A camera mast stands on a robot's roof, and its hollow post needs a bottom that keeps spray out and lets condensation drain. Sixty a year.

The post is a stainless tube, 186 outside and 170 inside, with four M5 threads, 13 deep, in its lower end on a 178 mm circle at 45° to the robot's length. It stands on a 3 mm steel roof panel with matching 5.5 mm holes and a 32 mm hole in the centre; M5 x 20 screws come up from below. A breather drain with an M16 x 1.5 stem, 6 mm long, hangs down through the centre hole.

The mast weighs 35 kg, with its weight no higher than 270 mm above the roof. On a 30° slope that tips the post with 46 N m. The part is in view, in rain and smoke.

A flat disc closes the tube, and a laser cuts it from 6 mm sheet in stainless 304, the same family as the post, so the two do not corrode each other. It is tumbled and polished, since its rim shows.

Six millimetres matches the breather's stem and gives its M16 x 1.5 thread four full turns. With the 3 mm roof panel it leaves 11 mm of each M5 x 20 screw in the post, more than twice the diameter.

The disc is 194 mm across, 4 mm beyond the tube all round, and the tube is bedded on it in sealant. The four 5.5 mm holes lie under the middle of the tube's wall.

Strength is no issue: 46 N m over screws 126 mm apart, in two pairs, is 46 / 0.126 / 2 = 180 N each.

CAD program (build123d, mm):

```python
"""Post foot."""

from math import cos, radians, sin
from build123d import *

POST_D = 186
POST_WALL = 8
POST_FOOT_T = 6
CLEAR = {3: 3.4, 4: 4.5, 5: 5.5, 6: 6.6, 8: 9, 10: 11, 12: 13.5, 16: 18}
Z = Vector(0, 0, 1)
ABOVE = (Align.CENTER, Align.CENTER, Align.MIN)


def put(at, z=Z, x=None):
    """A place with its z axis along z."""
    return Plane(at, x_dir=x, z_dir=z).location


def polar(d, angles):
    return [(d / 2 * cos(radians(a)), d / 2 * sin(radians(a))) for a in angles]


def spaced(count, first=0):
    return [first + 360 * k / count for k in range(count)]


def drill(places, way, d, depth):
    """Holes that start at the places and run along way."""
    with Locations(*[put(at, way) for at in places]):
        Cylinder(d / 2, depth, align=ABOVE, mode=Mode.SUBTRACT)


def level(points, z):
    return [(x, y, z) for x, y in points]


with BuildPart() as foot:
    Cylinder(POST_D / 2 + 4, POST_FOOT_T, align=ABOVE)
    drill(level(polar(POST_D - POST_WALL, spaced(4, 45)), 0), Z, CLEAR[5], POST_FOOT_T)
    Hole(16 / 2)  # for the breather

result = foot.part
```
